- Closes one end of the dust box under a belt grinder's nose and carries the extraction port.
- Datum: the box's upper front corner, seen from the side.
- The box's wrap is 2 mm sheet, 118 mm long and 123 deep outside, open at the top. Its two lower corners have an outside radius of 4 mm. This part covers the wrap's cut edge.
- The port's flange is 94 mm square with a 72.1 mm bore, centred 66 mm back and 53 mm down. Four M5 screws on a 76 mm square come from outside, and the port must come off again for cleaning.
- The box hangs under the housing's floor, so nobody can hold a nut inside it.
- Load: only a 76 mm hose and the grit in the box.
- Air full of steel grit passes through, indoors and dry.
- One per machine, 400 a year.

This is a lid for the end of a folded box, with little load, so a flat laser-cut plate of 2 mm DC01 does it. It matches the wrap's thickness, and the thin seam between them welds evenly.

The outline is the wrap's own, 118 x 123 mm with 4 mm lower corners. The edges finish flush and no gap is left for grit to leak through.

The port's screws are the real question. In 2 mm sheet an M5 thread has only 2 / 0.8 = 2.5 turns, too few for screws that come out at each cleaning, and loose nuts can't be held inside. I cut four 6.4 mm holes and press clinch nuts in from the inside, so that the screws pull them into the sheet.

The air hole is 72.1 mm, the same as the flange's bore. A smaller one would leave a step in the air's way.

CAD program (CadQuery, mm):

```python
"""Front port side."""

import cadquery as cq

CLINCH_HOLE = 6.4
BOX_T = 2
FRONT_BOX_Y, FRONT_BOX_H = (-467, -349), 123
PORT_D = 76.1
PORT_T = 2
PORT_HOLES = 76
FRONT_PORT = (-401, -53)

length = FRONT_BOX_Y[1] - FRONT_BOX_Y[0]
plate = (
    cq.Workplane("YZ", origin=(0, 0, -FRONT_BOX_H))
    .box(length, FRONT_BOX_H, BOX_T, centered=False)
    .edges("|X")
    .edges("<Z")
    .fillet(2 * BOX_T)
)

port_holes = (
    cq.Workplane("YZ", origin=(0, FRONT_PORT[0] - FRONT_BOX_Y[0], FRONT_PORT[1]))
    .circle(PORT_D / 2 - PORT_T)
    .rarray(PORT_HOLES, PORT_HOLES, 2, 2)
    .circle(CLINCH_HOLE / 2)
    .extrude(BOX_T)
)

result = plate.cut(port_holes)
```
